A dome lidar on top of a rover's mast must see the whole horizon, down to 7° below level. Cable ties at one end of the mast stand in its view. This part goes between the lidar and its mounting plate.

Heights from the plate's top face:
- Ties: highest point 25.8 mm up, 209 mm from the lidar's axis.
- Lidar: base 65 × 65 mm, optical centre 39.5 mm above its base, four M3 threads 5 mm deep on 48 × 36 mm, 265 g.
- Plate: 5 mm thick, with 3.4 mm holes on the same pattern, open from below.

The lidar gives off 6.5 W through its base and must not run hot on a summer day. Dry weather, bumps of 3 g. 12 a year.

To look 7° down past the ties, the optical centre must be 209 × tan 7° = 25.7 mm above them. That needs a riser of at least 12 mm. I make it 16 mm, which gives 8° and suits a stock M3 × 25 screw from below: 25 − 5 − 16 = 4 mm in the lidar's 5 mm thread.

Heat settles the material. Through 3,450 mm² of 6061, 6.5 W over 16 mm costs 0.2 K. Printed nylon conducts several hundred times worse and would cook the lidar.

The outline is the lidar's own, 65 mm square with 6 mm corners, so the whole base has contact except over a 30 mm hole in the middle, which saves about 30 g. Four 3.4 mm holes pass the screws. It is milled from plate in two set-ups, which gives two flat, parallel faces, and anodised.

The part in OpenSCAD (millimetres):

```openscad
// Lidar riser. Lifts the lidar's view over the cable ties, and leads its heat into the plate.

$fn = 96;

CLEAR_3 = 3.4;  // clearance hole, M3
LIDAR = 65;
LIDAR_R = 6;
LIDAR_HOLES = [48, 36];
RISER_H = 16;
RISER_HOLLOW = 30;

module riser() {
    linear_extrude(RISER_H)
        difference() {
            offset(r = LIDAR_R)
                square(LIDAR - 2 * LIDAR_R, center = true);
            circle(d = RISER_HOLLOW);
            for (x = [-1, 1], y = [-1, 1])
                translate([x * LIDAR_HOLES[0] / 2, y * LIDAR_HOLES[1] / 2])
                    circle(d = CLEAR_3);
        }
}

riser();
```
